- Moving plate of a delta robot. It joins three rope carriers, a thrust joint and the tool, and must be light.
- Datum: pivot centre of the joint, z up, x along the gripper's jaws. The joint's pin lies along y.
- Carriers: feet 34 x 10 mm at z −24, on a 41 mm radius at 30°, 150° and 270°. Each has two M4 screws 14 mm apart and two 3 mm dowels 27 mm apart.
- Joint: 14 mm cube, 0.1 mm play each side; two bushes, 10 mm outside, 5.5 mm long with 1 mm flanges. The rod's fork sweeps to 13.6 mm below the pivot.
- Tool face below: ISO 9409-1-31.5-4-M5. The gripper also takes two M4 screws from above, at x ±22.
- Load: 680 N down at the pivot plus 100 N at the tool.
- 30 a year; wet at times.

Every gram here is accelerated at each pick, so one piece of 6061 combines fork, tool face and carrier seats, at about 150 g. It is milled from below and then from above, with the bush seats reamed in line.

A hexagon 92 mm across flats ends flush with the carriers' feet. It is 6 mm thick. A 56 mm pad adds 4 mm in the middle, where the M5 threads need length and the bending is greatest.

The fork's gap is 16.2 mm, and its floor at −14.5 mm clears the rod's fork by 0.9 mm. Ears 4.5 mm thick just hold the bushes.

Each carrier has one round dowel hole and one slot, so it is located without two holes fighting over their spacing.

The part in CadQuery (millimetres):

```python
"""Platform."""

import math
import cadquery as cq

LEGS = (180, 300, 60)  # where the three arms point, seen from above
ANCHOR_R = 41
TOOL_TURN = 30  # the jaws lie along the front arm's axis, and this fork's pin lies across it
CROSS = 14
CROSS_PLAY = 0.1
LARGE_PIN = 8
LARGE_BUSH = (LARGE_PIN, 5.5, 15)
BUSH_WALL, BUSH_CHAMFER = 1, 0.8  # the seat's chamfer clears the flange's bend
FORK_GAP = CROSS + 2 * (CROSS_PLAY + BUSH_WALL)
FORK_W = FORK_GAP + 2 * (LARGE_BUSH[1] - BUSH_WALL)
EAR_LAND = 1
WIDE_EAR = 14
WING_T = 10
WING_SCREWS = 14
WING_DOWELS = 27
WING_DOWEL_FIT, WING_SLOT_L = 3.02, 4  # one dowel locates a wing, the other clocks it in a slot, to 0.05 degrees
PLATFORM_TOP, PLATFORM_T, PLATFORM_R = -24, 6, 3
PLATFORM_FLAT = ANCHOR_R + WING_T / 2
PAD_D, PAD_TOP = 56, PLATFORM_TOP + 4  # it carries the fork and the tool's threads
FORK_FOOT_W, FORK_STEP, FORK_FLOOR = 32, -7, -14.5  # the ears are thicker below the step
TOOL_Z = PLATFORM_TOP - PLATFORM_T
TOOL_PCD, TOOL_PILOT, TOOL_RECESS, TOOL_PIN = 31.5, 20, 3, 5  # ISO 9409-1-31.5-4-M5, with its pin hole between two threads
GRIPPER_SCREW_X = 22
CLEARANCE = {3: 3.4, 4: 4.5, 5: 5.5, 6: 6.6, 8: 9, 10: 11, 12: 13.5}
LEAD_IN = 0.5


def on_wing(turn, y):
    """A point on a wing's anchor line, y along it from the middle."""
    c, s = math.cos(math.radians(turn)), math.sin(math.radians(turn))
    return ANCHOR_R * c - y * s, ANCHOR_R * s + y * c


WING_TURNS = [a - TOOL_TURN for a in LEGS]
WING_SCREW_HOLES = [on_wing(a, s * WING_SCREWS / 2) for a in WING_TURNS for s in (-1, 1)]
WING_DOWEL_HOLES, WING_DOWEL_SLOTS = ([on_wing(a, s * WING_DOWELS / 2) for a in WING_TURNS] for s in (-1, 1))
TOOL_PIN_HOLE, GRIPPER_HOLES = (TOOL_PCD / 2, 0), [(s * GRIPPER_SCREW_X, 0) for s in (-1, 1)]

# the plate, with the dowels' holes and slots
platform = (
    cq.Workplane("XY", origin=(0, 0, TOOL_Z))
    .polygon(6, 2 * PLATFORM_FLAT / math.cos(math.radians(30)))
    .extrude(PLATFORM_T)
    .edges("|Z")
    .fillet(PLATFORM_R)
    .pushPoints(WING_DOWEL_HOLES)
    .circle(WING_DOWEL_FIT / 2)
    .cutBlind(PLATFORM_T)
)
for turn, place in zip(WING_TURNS, WING_DOWEL_SLOTS):
    platform = platform.pushPoints([place]).slot2D(WING_SLOT_L, WING_DOWEL_FIT, turn + 90).cutBlind(PLATFORM_T)
rims = [edge for wire in platform.faces(">Z").val().innerWires() for edge in wire.Edges()]
platform = platform.newObject(rims).chamfer(LEAD_IN)

# the pad and the fork of the lower universal joint
pad = cq.Workplane("XY", origin=(0, 0, PLATFORM_TOP)).circle(PAD_D / 2).extrude(PAD_TOP - PLATFORM_TOP)
foot = cq.Workplane("XY", origin=(0, 0, PAD_TOP)).box(
    WIDE_EAR, FORK_FOOT_W, FORK_STEP - PAD_TOP, centered=(True, True, False)
)
fork = (
    cq.Workplane("XY", origin=(0, 0, FORK_STEP))
    .box(WIDE_EAR, FORK_W, WIDE_EAR / 2 - FORK_STEP, centered=(True, True, False))
    .edges("|Y and >Z")
    .fillet(WIDE_EAR / 2 - EAR_LAND)
)
gap = cq.Workplane("XY", origin=(0, 0, FORK_FLOOR)).box(
    2 * WIDE_EAR, FORK_GAP, WIDE_EAR - FORK_FLOOR, centered=(True, True, False)
)
platform = platform.union(pad).union(foot).union(fork).cut(gap)

# in both ears of the fork, along y; the bushes go in from the gap
bush_d = LARGE_BUSH[0] + 2 * BUSH_WALL
for plane, y in (("XZ", FORK_GAP / 2), ("ZX", -FORK_GAP / 2)):
    platform = platform.copyWorkplane(cq.Workplane(plane, origin=(0, y, 0))).cskHole(
        bush_d, bush_d + 2 * BUSH_CHAMFER, 90, depth=FORK_GAP
    )

# the tool's recess and pin hole, from below
tool_face = cq.Workplane(cq.Plane((0, 0, TOOL_Z), (1, 0, 0), (0, 0, -1)))
platform = (
    platform.copyWorkplane(tool_face)
    .hole(TOOL_PILOT, TOOL_RECESS)
    .faces("<Z")
    .edges(cq.selectors.RadiusNthSelector(-1))
    .chamfer(LEAD_IN)
    .copyWorkplane(tool_face)
    .pushPoints([TOOL_PIN_HOLE])
    .cskHole(TOOL_PIN, TOOL_PIN + 2 * LEAD_IN, 90, depth=PAD_TOP - TOOL_Z)
)

# the tool's threads, and the screws of the wings and the gripper
pad_face = cq.Workplane("XY", origin=(0, 0, PAD_TOP))
platform = (
    platform.copyWorkplane(pad_face)
    .polarArray(TOOL_PCD / 2, 45, 360, 4)
    .hole(5, PAD_TOP - TOOL_Z)
    .copyWorkplane(pad_face)
    .pushPoints(WING_SCREW_HOLES + GRIPPER_HOLES)
    .hole(CLEARANCE[4], PAD_TOP - TOOL_Z)
)

result = platform
```
